This is the last length of the drone's right wing, from 795 to 990 mm out from the centre plane.

Section: NACA four-digit thickness, 3 % camber, 2° nose-up, 1 mm trailing edge. Chord falls from 169 to 150 mm, thickness from 18.4 to 16 mm. The leading edge lies 58 mm ahead of the spar's axis inboard and 56 mm outboard.

A carbon spar, tapering from 11.4 to 9 mm, runs through and ends at 984 mm. It is fixed only at the wing's root. At -20 °C the wing shrinks 4 mm along it, and it must be free to.

Inboard, the next length offers a socket 10.3 mm deep behind a 1.6 mm lip, from 6 to 121 mm behind the leading edge. A tip plate goes on with two 2.2 mm tapping screws, 22 and 42 mm behind the spar's axis. Lift is about 18 N at 4 g. 40 a year.

With only 18 N of lift, and the spar there to bend, the shell mainly has to hold its shape. I sinter it in PA12, standing on end, with a 0.9 mm skin. End ribs of 2 mm and two inner ribs of 1.5 mm keep the section true. Three tapered windows run out through the inboard end, so the loose powder can leave; the front one also opens the tip, and the middle one leaves a slit of 2.4 x 7.8 mm there, just ahead of the screws' block.

The spar's bore has 0.15 mm of play all round and is never glued. It runs on to the tip at 990 mm, which leaves 6 mm beyond the spar for the 4 mm of shrinkage. The last 18 mm round it is solid, to steady the spar's end.

Inboard, a hollow spigot 10 mm long with a 1.2 mm wall fits the socket with 0.15 mm for glue. At the tip, a solid block 9 mm deep gives the two screws their hold, in 1.7 mm pilot holes.

The part in CadQuery (millimetres):

```python
"""Right outer wing. x runs aft and z up, with the spar's axis at x = 350, z = 0; y runs out along the spar from the centre plane."""

import math
import cadquery as cq

PILOT = {2.2: 1.7, 2.9: 2.3}
BOND = 0.15  # glue line, and the play round the unglued spar


class Station:
    def __init__(self, y, lead, chord, thick, camber, tilt, rise):
        self.y, self.lead, self.chord, self.thick = y, lead, chord, thick
        self.camber, self.tilt, self.rise = camber, tilt, rise


INCIDENCE = 2
CAMBER = 0.03
TRAILING_EDGE = 1
SPAR_X = 350
WING_ROOT, WING_TIP = Station(64, 285, 240, 27.5, CAMBER, INCIDENCE, -4), Station(990, 294, 150, 16, CAMBER, INCIDENCE, -2.4)
WING_SPLITS, WING_LAP, LIP_WALL, SPIGOT_WALL = (417, 795), 10, 1.6, 1.2
SKIN = 0.9
RIB = 1.5
END_RIB = 2
TIP_RIB = 9
RIB_BAYS = (6, 6, 3)
SPAR = [(260, 18), (984, 9)]  # along the span, outside
TIP_SCREWS = (372, 392)
AILERON_HINGE = 0.76
HINGE_GAP = 0.7


def wing_at(y):
    root, tip = WING_ROOT, WING_TIP
    share = (y - root.y) / (tip.y - root.y)
    return Station(
        y,
        root.lead + (tip.lead - root.lead) * share,
        root.chord + (tip.chord - root.chord) * share,
        root.thick + (tip.thick - root.thick) * share,
        CAMBER,
        INCIDENCE,
        root.rise + (tip.rise - root.rise) * share,
    )


def skin(s, f, side=0, wall=0.0):
    """The point at the share f of the chord: on the upper face (1), the lower (-1) or the mean line (0), wall inside it."""
    def height(f):
        half = s.thick * (1.4845 * math.sqrt(f) - 0.63 * f - 1.758 * f**2 + 1.4215 * f**3 - 0.518 * f**4) + f * TRAILING_EDGE / 2  # NACA four-digit
        return s.rise + s.chord * (s.camber * 4 * f * (1 - f) * (1.2 - 0.4 * f) - f * math.tan(math.radians(s.tilt))) + side * half

    slope = (height(f + 1e-4) - height(f)) / (1e-4 * s.chord)
    return cq.Vector(s.lead + f * s.chord, s.y, height(f) - side * wall * math.hypot(1, slope))


def mean_line(s, x):
    return skin(s, (x - s.lead) / s.chord)


def spline(points):
    return cq.Edge.makeSpline(points, parameters=list(range(len(points))))


def aerofoil(s, count=10):
    points = [skin(s, 1 - math.cos(math.radians(90 * k / count)), (k > 0) - (k < 0)) for k in range(-count, count + 1)]
    return cq.Wire.assembleEdges([spline(points), cq.Edge.makeLine(points[-1], points[0])])


def aerofoil_part(s, front, rear, wall=0.0):
    """The section between two shares of the chord, wall inside the skin."""
    shares = [(math.sqrt(front) + (math.sqrt(rear) - math.sqrt(front)) * k / 7) ** 2 for k in range(8)]
    upper, lower = ([skin(s, f, side, wall) for f in shares] for side in (1, -1))
    return cq.Wire.assembleEdges([
        spline(upper),
        cq.Edge.makeLine(upper[-1], lower[-1]),
        spline(lower[::-1]),
        cq.Edge.makeLine(lower[0], upper[0]),
    ])


def ruled(*wires):
    return cq.Workplane(obj=cq.Solid.makeLoft(list(wires), True))


def bays(y0, y1, count, first, last):
    """The spans between the ribs of a panel."""
    step = (y1 - last - y0 - first + RIB) / count
    return [(y0 + first + k * step, y0 + first + (k + 1) * step - RIB) for k in range(count)]


def rib_window(y0, y1, f, share):
    """A tapered way through the ribs, for the printer's powder."""
    a, b = wing_at(y0), wing_at(y1)
    start, way = skin(a, f), skin(b, f) - skin(a, f)
    r0, r1 = (share * (skin(s, f, 1).z - skin(s, f, -1).z) / 2 for s in (a, b))
    return cq.Workplane(obj=cq.Solid.makeCone(r0, r1, way.Length, start, way))


def room_end(s):
    """The share of the chord where the room ahead of the aileron ends."""
    hinge = skin(s, AILERON_HINGE)
    radius = skin(s, AILERON_HINGE, 1).z - hinge.z
    return (hinge.x - radius - HINGE_GAP - 1.2 - s.lead) / s.chord


def lap(y0, y1, inset):
    """Where two lengths of the wing overlap: what lies inset inside the inboard one's lip, at the lap's thinner end."""
    s = wing_at(y1)
    section = aerofoil_part(s, (6 + inset) / s.chord, room_end(s) - (LIP_WALL - SKIN + inset) / s.chord, LIP_WALL + inset)
    return cq.Workplane(obj=cq.Solid.extrudeLinear(section, [], cq.Vector(0, y0 - y1, 0)))


OUTER_LAP = (WING_SPLITS[1] - WING_LAP, WING_SPLITS[1])


def make_right_outer_wing():
    y0, y1 = WING_SPLITS[1], WING_TIP.y

    # the room between the ribs
    spans = [
        ruled(*(aerofoil_part(wing_at(y), 3 / wing_at(y).chord, 0.91, SKIN) for y in span))
        for span in bays(y0, y1, RIB_BAYS[2], END_RIB, END_RIB)
    ]
    room = spans[0]
    for tool in spans[1:] + [rib_window(y0 - 1, y1 + 1, f, 0.6) for f in (0.14, 0.5, 0.63)]:
        room = room.union(tool)

    # what stays solid inside it, round the tip's screws and the spar's end
    screw_block = (
        cq.Workplane("XZ", origin=(sum(TIP_SCREWS) / 2, y1 + 2, 0))
        .rect(TIP_SCREWS[1] - TIP_SCREWS[0] + 10, 40)
        .extrude(TIP_RIB + 2)
    )
    spar_block = (
        cq.Workplane("XZ", origin=(SPAR_X, y1 + 2, 0))
        .rect(13, 40)
        .extrude(20)
    )
    room = room.cut(screw_block).cut(spar_block)

    # the spar's seat
    (ya, da), (yb, db) = SPAR
    ra, rb = da / 2 + BOND, db / 2 + BOND
    spar = (
        cq.Workplane("XY", origin=(SPAR_X, 0, 0))
        .polyline([(0, ya), (ra, ya), (rb, yb), (rb, y1), (0, y1)])
        .close()
        .revolve(360, (0, 0, 0), (0, 1, 0))
    )

    panel = ruled(aerofoil(wing_at(y0)), aerofoil(wing_at(y1))).cut(room).cut(spar)

    # the spigot
    a, b = OUTER_LAP
    panel = panel.union(lap(a, b, BOND).cut(lap(a - 1, b, BOND + SPIGOT_WALL)))

    # the tip's screws
    screws = (
        cq.Workplane("XZ", origin=(0, y1, 0))
        .pushPoints([(x, mean_line(WING_TIP, x).z) for x in TIP_SCREWS])
        .circle(PILOT[2.2] / 2)
        .extrude(TIP_RIB + 1)
    )
    return panel.cut(screws)


result = make_right_outer_wing()
```
